- Keeps dust and splashes out of the bearing of a small plastic wheel. It must go on by hand and come off with a screwdriver, without tools for either the wheel or its axle.
- Depths count inward from the ledge in the wheel on which the cap rests.
- Ledge: in a recess 38 mm across. The wheel's side face lies 2.5 mm further out, and the cap may not stand beyond it, as a rail wall passes close by. A notch in the recess's wall, 4 mm wide and 2 mm deep, runs down to the ledge and lets a screwdriver in beside the cap.
- Bore under the ledge: 34.92 mm, with a groove 36 mm across from 1.5 to 3.5 mm deep.
- A retaining ring fills the bore's edge from 3.2 mm down. The axle's end comes up to 1.5 mm below the ledge.
- No load but its own grip; the wheel turns at about 160 rpm.
- -15 to +40 °C. Quantity: 6,000 a year.

A cap that snaps in needs no screws, and at 6,000 a year a mould pays. Polypropylene bends at a barb again and again without cracking, which suits a cap that is taken off for service.

The rim is 37.6 mm across, with 0.2 mm of play all round in its recess. The disc is 1.5 mm thick, rising to 1.8 in the middle, so it stays 0.7 mm under the wheel's side face. Its inside is flat at the level of the ledge, which leaves 1.5 mm to the axle.

A short skirt carries the barb, 35.62 mm across. To pass the 34.92 mm bore it is squeezed by 0.7 / 35.62 = 2 %. A slope at its lower edge does this as the cap is pushed in. The catch is a slope of 45°, from the barb's full width 2.05 mm down to the skirt 1.2 mm down. It passes the groove's edge with 0.2 mm to spare, so the cap snaps home freely. The skirt ends at 2.95 mm, just above the retaining ring.

Rim and catch are shaped for the screwdriver. A rim flat on the ledge could lift by only 0.2 mm, too little for a blade, and with a square catch, levering at the rim would only drive the barb deeper into the groove. So the rim's lower edge has a chamfer of 0.8 mm, under which a blade's tip reaches from the notch, and the catch's slope squeezes the barb inward as the cap is levered up. Inside the chamfer the rim still rests on 0.5 mm of the ledge all round, which keeps the dust out.

The part in CadQuery (millimetres):

```python
"""Wheel cap. z = 0 is the ledge and z counts outward, so the brief's depths are negative here.
WHEEL_CAP_Z, the ledge's height, and the groove's height count from the wheel's other side face."""

import cadquery as cq

EDGE = 0.5  # the usual chamfer
CAP_BEVEL = 0.8  # under the rim, for a screwdriver's tip
WHEEL_CAP_D = 38
WHEEL_CAP_Z = 18.5
WHEEL_BORE, CAP_GROOVE, CAP_BARB, CAP_PLAY = 34.92, (36, 15, 2), 0.35, 0.2  # the bore grips the bearing; the cap snaps into a groove: diameter, height, width


def rings(body, *places):
    """The circular edges of a round piece at places (r, z)."""
    return body.edges("%CIRCLE").filter(
        lambda e: any(abs(e.radius() - r) < 0.01 and abs(e.Center().z - z) < 0.01 for r, z in places)
    )


rim, skirt, barb, catch = WHEEL_CAP_D / 2 - CAP_PLAY, WHEEL_BORE / 2 - EDGE, WHEEL_BORE / 2 + CAP_BARB, sum(CAP_GROOVE[1:]) - WHEEL_CAP_Z - CAP_PLAY
cap = (
    cq.Workplane("XZ")
    .polyline([
        (0, 1.8), (14, 1.8), (14.5, 1.5), (rim, 1.5), (rim, CAP_BEVEL), (rim - CAP_BEVEL, 0), (skirt, 0),
        (skirt, catch + EDGE), (barb, catch - CAP_BARB),  # a slope of 45 degrees, which slides out when the cap is levered
        (skirt, catch - 1.25),
        (skirt - 1.1, catch - 1.25), (skirt - 1.2, 0), (0, 0),
    ])
    .close()
    .revolve(360, (0, 0, 0), (0, 1, 0))
)
cap = rings(cap, (14.5, 1.5)).fillet(1)
cap = rings(cap, (rim, 1.5), (skirt, 0), (skirt, catch + EDGE), (skirt - 1.2, 0)).fillet(EDGE)

result = cap
```
